Two small belt motors in a robot's wrist are shifted to tension their belts, then held by four M4 screws each, at the corners of a 49.5 mm square. The screws pass through slots, 4.5 mm wide and 7.5 mm long, in a 6 mm aluminium wall, and each is tightened to about 4 kN. Something has to carry the screw heads over the slots without marking the aluminium; each piece serves the two screws that lie in line with the slots, so 1,600 are needed a year. The belt runs along the middle between the two rows, with its back up to 17 mm from the centre line, and an opening for the motor's pilot, 50.2 mm wide and 53 mm long in the direction of the slots, lies there too.

A bare M4 head, 7 mm across, over a 4.5 mm slot rests on two slivers of about 9 mm² in all. At 4 kN that is over 400 MPa, and the aluminium would sink and the belt slacken. A steel strip spreads the force over the wall on both sides of the slot, to an estimated 65 MPa.

One strip joins two screws, so it can't turn as they are tightened, and it moves with the motor while the belt is set. It is laser-cut from 3 mm S355 and zinc plated.

The strip is 60 mm long and 10.5 mm wide, with two 4.5 mm holes 49.5 mm apart. Its inner edge lies 24.75 - 5.25 = 19.5 mm from the centre line, which leaves 2.5 mm to the belt. The middle bridges the edge of the pilot opening; the ends do the bearing.

The model, in CadQuery:

```python
"""Clamp strip. The origin lies midway between its holes, 24.75 mm from the belt's centre line; z = 0 is the face on the wall."""

import math
import cadquery as cq

CLEAR = {3: 3.4, 4: 4.5, 5: 5.5, 6: 6.6, 8: 9, 10: 11, 16: 18}


def polar(r, angle):
    return r * math.cos(math.radians(angle)), r * math.sin(math.radians(angle))


def grid(w, h):
    return [(x, y) for x in sorted({-w / 2, w / 2}) for y in sorted({-h / 2, h / 2})]


STRIP_W, STRIP_T, STRIP_SPAN = 10.5, 3, 2 * polar(70 / 2, 45)[0]      # steel strips bridge the tension slots under the motors' screws

result = (
    cq.Workplane("XY")
    .box(STRIP_SPAN + STRIP_W, STRIP_W, STRIP_T, centered=(True, True, False))
    .edges("|Z")
    .fillet(3)
    .faces(">Z")
    .workplane(origin=(0, 0, STRIP_T))
    .pushPoints(grid(STRIP_SPAN, 0))
    .hole(CLEAR[4])
)
```
